The hub of a three-bladed, 15 m wind turbine needs a central body that joins its three blade arms and houses the pitch gear.

- Datum: the point where the blade axes meet; forward is upwind.
- Arms: steel tubes of 170 mm outside diameter, 120° apart in one plane, with their inner ends 120 mm from the datum.
- A steel plate of 300 mm diameter, with a 140 mm hole, joins the rear, its front face at -100 mm. The nose cap's ring sits at +110 mm.
- Behind each arm, a 20 mm steel gusset is welded to the arm, the rear plate and the hub's neck and flange. Outside the barrel, three box-section struts of 70 × 50 × 8 mm join the arms to one another.
- Inside, a crosshead 200 mm across slides along the axis.
- The arms' inner bearings, 125 mm across and 29 mm wide, and their locknuts are fitted from inside, through the front.
- Loads: 10 kN of thrust, shared by the blades and acting about 5 m out; 17 kNm of torque when the brake grips (726 Nm × 23.5).
- Outdoors in rain, for 20 years.
- 12 hubs a year.

The steel arms and plates are best joined to it by welding, so I use S355. The barrel is turned from thick hollow bar and the three openings are milled afterwards; the finished hub is painted.

The outside is 300 mm, to match the rear plate. A 16 mm wall leaves a 268 mm bore, which clears the crosshead by 34 mm all round and stays open in front for the bearings and locknuts.

The barrel is 210 mm long. That leaves a closed ring on both sides of the arm openings, 15 mm wide behind and 25 mm in front, so the openings never break through an end.

Each opening is 170.2 mm, 0.1 mm clear all round, so that an arm slides in and is located before welding.

Between the openings, three webs of about 115 × 16 mm remain. Brake torque puts at most 17,000 / 0.142 = 120 kN of shear into them, or 120,000 / (3 × 115 × 16) = 22 MPa.

The thrust bends each arm by 10 kN / 3 × 5 m = 16.7 kNm. Through the barrel alone, that would pull at the 25 × 16 mm front ring with 16.7 / 0.17 = 98 kN at each arm, so the barrel must not be used without the gussets and struts. A gusset's middle lies about 180 mm behind the arm's axis, so it is pressed with 16.7 / 0.18 = 93 kN, or 93,000 / (114 × 20) = 41 MPa where it is narrowest. The two struts at each arm hold the matching pull with 93 / (2 × cos 30°) = 54 kN each, or 54,000 / 1,500 = 36 MPa, as the box section's rounded corners leave it about 1,500 mm².

The model, in FreeCAD:

```python
"""Hub barrel."""

import math
import FreeCAD as App
import Part
from FreeCAD import Vector

BARREL_D, BARREL_T, BARREL = 300, 16, (-100, 110)
ARM_D = 170


def polar(r, degrees):
    return r * math.cos(math.radians(degrees)), r * math.sin(math.radians(degrees))


THIRDS = (0, 120, 240)

base = Vector(0, 0, BARREL[0])
height = BARREL[1] - BARREL[0]
barrel = Part.makeCylinder(BARREL_D / 2, height, base)
barrel = barrel.cut(Part.makeCylinder(BARREL_D / 2 - BARREL_T, height, base))
for turn in THIRDS:
    direction = Vector(*polar(1, 90 + turn), 0)
    barrel = barrel.cut(Part.makeCylinder((ARM_D + 0.2) / 2, BARREL_D, Vector(0, 0, 0), direction))

result = barrel
Part.show(result)
```
